Design the piston for a 20 mm air cylinder in a gripper that makes 60 cycles a minute at up to 0.6 MPa, pushing both ways. Datum: the face against the rack.
- The piston sits on a 6.97 mm spigot, clamped with 5 kN between the rack (19.6 mm diameter) and a 9.85 mm hub. The distance between the two is 5.5 mm.
- Seal: one double-acting ring, 14 mm inside and 2 mm wide.
- No air may leak along the spigot; an O-ring 7 x 1.5 is stocked for this.
- Bending at the rack face reaches 8.7 N m.
- The shaft is guided by bushes at the cylinder's ends and may bow 0.08 mm. The piston must not touch the hard-anodised wall.
- Annual need: 400.

Two seals and the clamp load share 5.5 mm of length. The outer groove is 2.4 mm wide with a 14 mm floor and starts 1.7 mm from the rack face. The O-ring sits in a recess in that same face, 9.4 mm across and 2 mm deep, where the rack closes it. That leaves 2.3 mm of metal between the two grooves.

At 19.7 mm diameter the piston stands 0.15 mm off the wall, almost twice the shaft's bow, so it needs no wear ring.

Putting the recess at the rack end leaves a wide ring of contact there, from 9.4 mm out to the rack's edge, where the bending is highest. The other face stays solid round the bore to carry the small hub.

It is turned from brass C360, with outside, groove, bore and recess in one chucking, so the seal runs true to the spigot.

CAD program (FreeCAD, mm):

```python
"""Piston."""

import FreeCAD as App
import Part
from FreeCAD import Vector

EDGE = 0.3  # edge break
GLAND_DEPTH = 1.2
GLAND_W = 2
SPIGOT_D = 7
PISTON_D, PISTON_L = 19.7, 5.5  # the shaft holds it off the wall, and bows 0.08 at most
SEAL_GROOVE_D, SEAL_GROOVE_W, SEAL_GROOVE_AT = 14, 2.4, 1.7
PISTON_GLAND_D = SPIGOT_D + 2 * GLAND_DEPTH


def rounds(part, d):
    """The circular edges of that diameter, lowest first."""
    edges = [e for e in part.Edges if isinstance(e.Curve, Part.Circle) and abs(2 * e.Curve.Radius - d) < 1e-3]
    return sorted(edges, key=lambda e: e.CenterOfMass.z)


piston = Part.makeCylinder(PISTON_D / 2, PISTON_L)
piston = piston.cut(Part.makeCylinder(SPIGOT_D / 2, PISTON_L))
piston = piston.makeChamfer(EDGE, rounds(piston, PISTON_D) + rounds(piston, SPIGOT_D)[-1:])

groove_at = Vector(0, 0, SEAL_GROOVE_AT)
seal_groove = Part.makeCylinder(PISTON_D, SEAL_GROOVE_W, groove_at)
seal_groove = seal_groove.cut(Part.makeCylinder(SEAL_GROOVE_D / 2, SEAL_GROOVE_W, groove_at))
piston = piston.cut(seal_groove)
piston = piston.cut(Part.makeCylinder(PISTON_GLAND_D / 2, GLAND_W))

result = piston
Part.show(result)
```
